A toothed belt runs down the right side of a painting arm's forearm to the wrist. This part covers it and comes off when the belt is changed. Datum: x from the forearm's root, z from its roll axis, y left.

- Flat joint face at y −76, looking to −y. Its outline: (0, −15), (56, −15), (100, 15), (312, −36), round a 57 mm radius at (373, 0), then (335, 56), (122, 101), (0, 101).
- M4 threads, 7 deep: (9, −6), (9, 30), (13, 89), (104, 93), (205, 75.5), (290, 57.5), (410.5, 31.5), (393.7, −44.4), (270, −18), (160, 8.5).
- Pulleys at (60, 62) and (373, 0), up to 25 across, reach y −81.5. The belt runs straight between them.
- It works close to wet parts, so it should stand out little and have no sharp edges. It is washed often.
- 1,200 a year.

The cover is a shallow dish more than 400 mm long. It must stay flat on its joint, or washing water gets at the belt. Cast in A356 it is stiff enough at 3 mm, and a gravity die suits the volume. The joint face is milled and the ten holes drilled. The screws stand up to 150 mm apart, too far for bare metal to keep water out, so the joint gets a thin bead of liquid gasket, renewed each time the cover has been off.

It stands out 10.5 mm from the joint. The inside lies at y −83.5, which is 2 mm clear of the pulleys. The rim is about 5 mm wide, and the hollow runs round a boss at each screw, so there is metal under every head.

Each head sits in a recess with 4 mm of metal below it. A 4 mm cap head then ends 2.5 mm under the outer face and cannot touch a painted part. The recesses open toward the nearest edge, so water runs out. The outer edge is rounded 6 mm, and the sides have 3° of draft. Left square, the recesses would have sharp edges where they cut the outer face and the side, so these are rounded 1 mm in the die. The corners of each floor have the same radius, so the rounding runs on all round the recess. The flat that is left is 7.7 mm across and takes the 7 mm head. At the lower corner of the root end the recess opens through the corner itself, as toward either side it would leave a ridge only 2 mm thick.

CAD program (build123d, mm):

```python
"""Right forearm cover."""

import math
from collections import namedtuple
from functools import cache
from build123d import *

Round = namedtuple("Round", "u v r")
Flat = namedtuple("Flat", "name side level outline height")
Bore = namedtuple("Bore", "name side level centre d depth lead", defaults=(0.5,))
Holes = namedtuple("Holes", "name side level spots d depth kind", defaults=("drill",))
Contour = namedtuple("Contour", "name side level outline depth roughing", defaults=((),))
Slot = namedtuple("Slot", "name side level ends width depth")
BackFace = namedtuple("BackFace", "name side level centre d depth")  # it looks away from side, and is cut through its bore
Grooves = namedtuple("Grooves", "name side level count tooth depth")


def polar(radius, angle, centre=(0, 0)):
    return centre[0] + radius * math.cos(math.radians(angle)), centre[1] + radius * math.sin(math.radians(angle))


def box(u0, u1, v0, v1, r=0):
    return [(u0, v0, r), (u1, v0, r), (u1, v1, r), (u0, v1, r)]


def pulley_d(count, tooth):
    return round(count * tooth.pitch / math.pi - 2 * tooth.land, 2)


WRIST_X = 640
ROOT_X = 267  # forearm root ahead of axis 3
FORK = WRIST_X - ROOT_X
TIP = (FORK, 0)
CENTRE = (0, 0)
STOCK = 3
CUTTER_R = 10
PITCH = {3: 0.5, 4: 0.7, 5: 0.8, 6: 1, 8: 1.25, 10: 1.5, 12: 1.75, 16: 2}
CLEAR = {3: 3.4, 4: 4.5, 5: 5.5, 6: 6.6, 8: 9, 10: 11, 12: 13.5, 16: 18}
RIGHT_FACE = -76
RIGHT_OUT = -86.5
RIGHT_TIP = 57
COVER_SEAT = 4
RECESS_R = 1  # on the edges of the screws' recesses, and in the corners of their floors


def forearm_outline(tip):
    return [(0, -15, 4), (56, -15, 20), (100, 15, 70), (312, -36, 80), Round(*TIP, tip), (335, 56, 80), (122, 101, 200), (0, 101, 22)]


def forearm_screws(tip):
    return [(9, -6), (9, 30), (13, 89), (104, 93), (205, 75.5), (290, 57.5), polar(tip - 8, 40, TIP), polar(tip - 8, -65, TIP), (270, -18), (160, 8.5)]


Arc = namedtuple("Arc", "centre r start end")


def plane(side, level):
    """The sketch plane of a side."""
    return {"X": Plane.YZ.offset(level), "Y": Plane.XZ.offset(-level), "Z": Plane.XY.offset(level)}[side[-1]]


def way(side):
    return Vector(*(float(a == side[1]) for a in "XYZ")) * (1 if side[0] == "+" else -1)


def seat(side, level, spot=CENTRE, turn=0):
    """A place on a face, with z looking out of it."""
    flat = plane(side, level)
    return Location(Plane(flat.from_local_coords(spot), flat.x_dir, way(side))) * Rot(0, 0, turn)


def arcs(outline, inset=0.0, least=0.0):
    """The outline as arcs between straight lines, set in by inset; hollow arcs have a negative radius."""
    points = [complex(u, v) for u, v, _ in outline]
    if len(outline) == 1:
        r = outline[0].r - inset
        return [Arc(points[0], r, points[0] + r, points[0] + r)]
    radii = [c.r if isinstance(c, Round) else 0 for c in outline]
    normals = []
    for a, b, ra, rb in zip(points, points[1:] + points[:1], radii, radii[1:] + radii[:1]):
        slant = (ra - rb) / abs(b - a)
        normals.append((b - a) / abs(b - a) * complex(slant, -math.sqrt(1 - slant * slant)))
    out = []
    for corner, point, before, after in zip(outline, points, normals[-1:] + normals, normals):
        hand = 1 if isinstance(corner, Round) or (after / before).imag > 0 else -1
        r = hand * max(corner[2] - hand * inset, min(least, corner.r) if isinstance(corner, Round) else least) if corner[2] else 0
        centre = point if isinstance(corner, Round) else point - (r + inset) * (before + after) / (1 + (after / before).real)
        out.append(Arc(centre, r, centre + r * before, centre + r * after))
    return out


def sketch(outline, side="Z", level=0.0, inset=0.0):
    """The face inside an outline, on a side's plane."""
    rounds, edges = arcs(outline, inset, least=1.5), []
    if len(rounds) == 1:
        edges.append(Edge.make_circle(rounds[0].r, Plane((*outline[0][:2], 0))))
    else:
        for arc, following in zip(rounds, rounds[1:] + rounds[:1]):
            if arc.r:
                middle = arc.centre - 1j * arc.r * (arc.end - arc.start) / abs(arc.end - arc.start)
                edges.append(Edge.make_three_point_arc(*((p.real, p.imag) for p in (arc.start, middle, arc.end))))
            edges.append(Edge.make_line(*((p.real, p.imag) for p in (arc.end, following.start))))
    return plane(side, level) * Face(Wire(edges))


def prism(outline, side, start, end, draft=0.0, edge=0.0, inset=0.0):
    """An outline drawn out from start to end, narrowing by draft, its far edge rounded."""
    along = way(("+" if end > start else "-") + side[-1])
    face, height = sketch(outline, side, start, inset), abs(end - start)
    if draft:
        far = sketch(outline, side, end, inset + height * math.tan(math.radians(draft)))
        solid = Solid.make_loft([face.outer_wire(), far.outer_wire()], ruled=True)
    else:
        solid = Solid.extrude(face, along * height)
    if edge:
        solid = solid.fillet(edge, solid.faces().sort_by(Axis((0, 0, 0), along))[-1].edges())
    return solid


def pad(*sizes, **more):
    add(prism(*sizes, **more))


def pocket(*sizes, **more):
    add(prism(*sizes, **more), mode=Mode.SUBTRACT, clean=False)


def turned(profile):
    """A profile of (diameter, z) or (diameter, z, chamfer), turned about z."""
    return Solid.revolve(Face(Wire.make_polygon([(d / 2, 0, z) for d, z in chamfered(profile)])), 360, Axis.Z)


def chamfered(profile):
    out = []
    for before, (d, z, *size), after in zip(profile[-1:] + profile, profile, profile[1:] + profile[:1]):
        for other in (before, after) if size and size[0] else ():
            step = complex((other[0] - d) / 2, other[1] - z)
            step *= size[0] / abs(step)
            out.append((d + 2 * step.real, z + step.imag))
        if not (size and size[0]):
            out.append((d, z))
    return out


def groove(count, tooth):
    """A pulley's groove on +x, with its round bottom and the rounded tips beside it."""
    rim, half, mouth, tip = pulley_d(count, tooth) / 2, 0.47 * tooth.pitch, 1.05 * tooth.r, tooth.pitch / 10
    return [(rim + 2, -half, 0), (rim + 2, half, 0), (rim, half, 0), (rim, mouth, tip), Round(rim - tooth.depth + tooth.r, 0, tooth.r), (rim, -mouth, tip), (rim, -half, 0)]


def machine(cuts):
    """Takes faces, bores and holes off the part that is being built."""
    holes = []
    for cut in cuts:
        if isinstance(cut, Flat):
            pocket(cut.outline, cut.side, cut.level, cut.level + (cut.height + 0.5) * (1 if cut.side[0] == "+" else -1))
            continue
        if isinstance(cut, Contour):
            floor = cut.level - sum(way(cut.side)) * cut.depth
            add(prism(cut.outline, cut.side, cut.level, floor, inset=-2 * CUTTER_R) - prism(cut.outline, cut.side, cut.level, floor), mode=Mode.SUBTRACT)
            continue
        if isinstance(cut, Slot):
            out = sum(way(cut.side))
            pocket([Round(*spot, cut.width / 2) for spot in cut.ends], cut.side, cut.level - out * cut.depth, cut.level + out)
            continue
        if isinstance(cut, Grooves):
            one = prism(groove(cut.count, cut.tooth), cut.side, cut.level, cut.level - sum(way(cut.side)) * cut.depth)
            holes += [Rot(0, 0, 360 * k / cut.count) * one for k in range(cut.count)]
            continue
        d, depth = cut.d, cut.depth
        if isinstance(cut, BackFace):
            spots, profile = [cut.centre], [(0, 0), (0, -depth), (d, -depth), (d, 0)]
        elif isinstance(cut, Bore):
            spots, mouth = [cut.centre], [(d, -cut.lead), (d + 2 * cut.lead, 0)] if cut.lead else [(d, 0)]
            profile = [(0, 0), (0, -depth), (d, -depth), *mouth]
        elif cut.kind == "tap":
            spots, core, drilled = cut.spots, d - PITCH[d], depth + 2.5 * PITCH[d]
            profile = [(0, 0), (0, -drilled - 0.18 * core), (core, -drilled), (core, -depth), (d, -depth), (d, 0)]
        else:
            spots, profile = cut.spots, [(0, 0), (0, -depth), (d, -depth), (d, 0)]
        holes += [seat(cut.side, cut.level, spot) * turned(profile) for spot in spots]
    if holes:
        add(holes, mode=Mode.SUBTRACT, clean=False)


def notches(outline, screws, floor, top):
    """Recesses for the heads of a cover's screws, open toward its nearest edge."""
    rim = sketch(outline).outer_wire()
    for u, v in screws:
        out = (rim.closest_points(Vertex(u, v, 0))[0] - Vector(u, v)).normalized() * 12
        pocket([Round(u, v, 5.1), Round(u + out.X, v + out.Y, 6.3)], "Y", top, floor, 2, RECESS_R)


def belt_room(tip, start, end, wall, boss):
    """The hollow of a prong or its cover, round the bosses of the cover's screws."""
    with BuildPart() as room:
        pad(forearm_outline(tip), "Y", start, end, 2, inset=wall)
        for x, z in forearm_screws(tip):
            pocket([Round(x, z, boss)], "Y", end, start, 2)
    return room.part


@cache
def forearm_cover_body(tip, face, outside):
    out = math.copysign(1, face)
    outline = [c if isinstance(c, Round) else (*c[:2], max(c[2], 12)) for c in forearm_outline(tip)]
    with BuildPart() as body:
        pad(outline, "Y", face - out * 1.5, outside, 3, 6, inset=1.3)
        add(belt_room(tip, face - out * 1.5, outside - out * 3, 6, 8), mode=Mode.SUBTRACT)
        notches(outline, forearm_screws(tip), face + out * COVER_SEAT, outside + out)
        skin = body.faces().sort_by(Axis((0, 0, 0), (0, out, 0)))[-1]
        fillet([edge for edge in skin.edges().filter_by(GeomType.CIRCLE) if edge.radius < 6], RECESS_R)  # from each recess' inner end it runs on all round
    return body.part


def forearm_cover_cuts(tip, face):
    inner = "+Y" if face < 0 else "-Y"
    return [Flat("joint face", inner, face, box(-20, 450, -75, 120, CUTTER_R), STOCK), Holes("screws", inner, face, forearm_screws(tip), CLEAR[4], COVER_SEAT)]


tip = RIGHT_TIP
face = RIGHT_FACE
outside = RIGHT_OUT

with BuildPart() as cover:
    add(forearm_cover_body(tip, face, outside))
    machine(forearm_cover_cuts(tip, face))

result = cover.part
```
